- Upright leg at either end of a transformer core, inside one phase's coils. 600 a year.
- Datum: the limb's middle.
- Magnetic duty: 12.8 V a turn at 50 Hz, at about 1.6 T. The no-load loss may be 1.1 W/kg.
- The centre lines of the yokes above and below are 605 apart. The yokes take over the limb's section, and their ends slope at 45° through the crossing of the centre lines. These joints shift by -6, 0 and +6 mm from book to book.
- The coil's bore is oblong: 162 wide, with round ends of R81 about points 87 to each side of the middle. One of these ends is cut flat, 162 from the middle, to make room for a lead. Keep 9.5 or more free all round for bands, wedges and tie plates.
- Tie plates, 60 wide, lie with their packing on two flat faces, 146 to each side of the middle.
- It carries up to half of the 220 kg upper yoke.
- Indoor air up to 40 °C.

At 1.6 T the limb needs 12.8 / (4.44 x 50 x 1.6) = 0.036 m² of steel, and the bore's round ends make that awkward. A plain block of 140 x 292 would have its corners 92 mm from the centres of the R81 ends, so it would not go in. The straight part alone, 140 x 172, would run at about 2.5 T, well into saturation.

So the stack has five widths: 140, 130, 120, 100 and 80. They follow the round ends with 9.7 mm or more to spare and give 362 cm² net. The outermost packet, 80 wide, backs the whole width of the tie plates.

The sheets are grain-oriented, 0.27 thick, sheared with the grain running up the limb. Both ends are cut at 45°, so the flux passes into the yoke without a long way across the grain. In the widest packet the edges are 465 long on the window side and 745 outside.

The books are slid up and down by 6 mm to lap the joints. One sheet shape per width is enough for that.

The part in FreeCAD (millimetres):

```python
"""Outer limb."""

import FreeCAD as App
import Part
from FreeCAD import Vector

PACKETS = ((172, 140), (216, 130), (240, 120), (264, 100), (292, 80))  # stack up to this step, width of its sheets
STACK = PACKETS[-1][0]
LOWER_YOKE_Z, UPPER_YOKE_Z = 125, 730  # centre lines
LIMB_L = UPPER_YOKE_Z - LOWER_YOKE_Z
STEP_LAPS = (-6, 0, 6)
BOOK = 2


def laminated(sheet):
    """Books stacked along x. sheet gives the corners of a book from half its width and its lap."""
    books = []
    for k in range(STACK // BOOK):
        x = k * BOOK - STACK / 2
        width = max(width for stack, width in PACKETS if abs(x + BOOK / 2) < stack / 2)
        corners = [Vector(x, y, z) for y, z in sheet(width / 2, STEP_LAPS[k % len(STEP_LAPS)])]
        face = Part.Face(Part.makePolygon(corners + corners[:1]))
        books.append(face.extrude(Vector(BOOK, 0, 0)))
    return books[0].multiFuse(books[1:]).removeSplitter()


def outer_limb_outline(half, lap):
    """Mitred at both ends, with the long side at +y."""
    short, long = LIMB_L / 2 - half, LIMB_L / 2 + half
    return [(y, z - lap) for y, z in [(-half, -short), (half, -long), (half, long), (-half, short)]]


result = laminated(outer_limb_outline)
Part.show(result)
```
